At a robot's shoulder, chips can fall into the slot between the arm and the reducer and reach the reducer's output seal. We want a shield over that seal.

Take the reducer's output face as datum, with depths into the unit. The output carrier is a plain steel cylinder of 292 mm diameter and turns with the arm. Round it, the fixed case begins at 26 mm depth with 320 mm diameter, and widens to 380 mm at 40 mm depth. The seal lies between carrier and case at 26 mm. The arm's cheek stands 4 mm outside the datum face. The column leaves a radius of 195 mm.

The carrier may not be drilled. The shield turns with it at up to 80°/s and sees coolant and chips, no other load. 40 per year.

The carrier turns and cannot be drilled, so the shield is a ring that grips it from outside. Its bore is 293 mm, a loose 0.5 mm all round, and its outside 374 mm, well past the 320 mm case nose that it covers.

It is 20 mm thick and sits from 2 to 22 mm depth. That leaves 4 mm to the fixed case and 6 mm to the cheek, so it rubs on neither.

Three M8 set screws go in radially and bear on the carrier. They lie within 70° of each other, so they all push the same way and draw the opposite side of the bore onto the carrier. The play is gone without a close fit.

A plain ring from 20 mm aluminium plate needs only laser cutting, three threads and chamfered edges. It is powder coated against coolant.

The model, in CadQuery:

```python
"""Guard ring. z = 0 is its face toward the case, at 22 mm depth; z runs out toward the arm's cheek."""

import math
import cadquery as cq

BREAK = 0.3
UP = (0, 0, 1)


def polar(r, angle, x=0, y=0):
    return x + r * math.cos(math.radians(angle)), y + r * math.sin(math.radians(angle))


GUARD = (187, 146 + 0.5, 20)  # outer and inner radius, width
GUARD_SCREW = (8, 35)
GUARD_HOLES = tuple(cq.Plane((*polar(GUARD[0], a), GUARD[2] / 2), UP, (*polar(1, a), 0)) for a in (250, 285, 320))

guard = (
    cq.Workplane("XY")
    .circle(GUARD[0])
    .circle(GUARD[1])
    .extrude(GUARD[2])
    .edges("%CIRCLE")
    .chamfer(BREAK)
)
for face in GUARD_HOLES:
    guard = guard.cut(cq.Workplane(face).circle(GUARD_SCREW[0] / 2).extrude(-(GUARD[0] - GUARD[1] + 3)))

result = guard
```
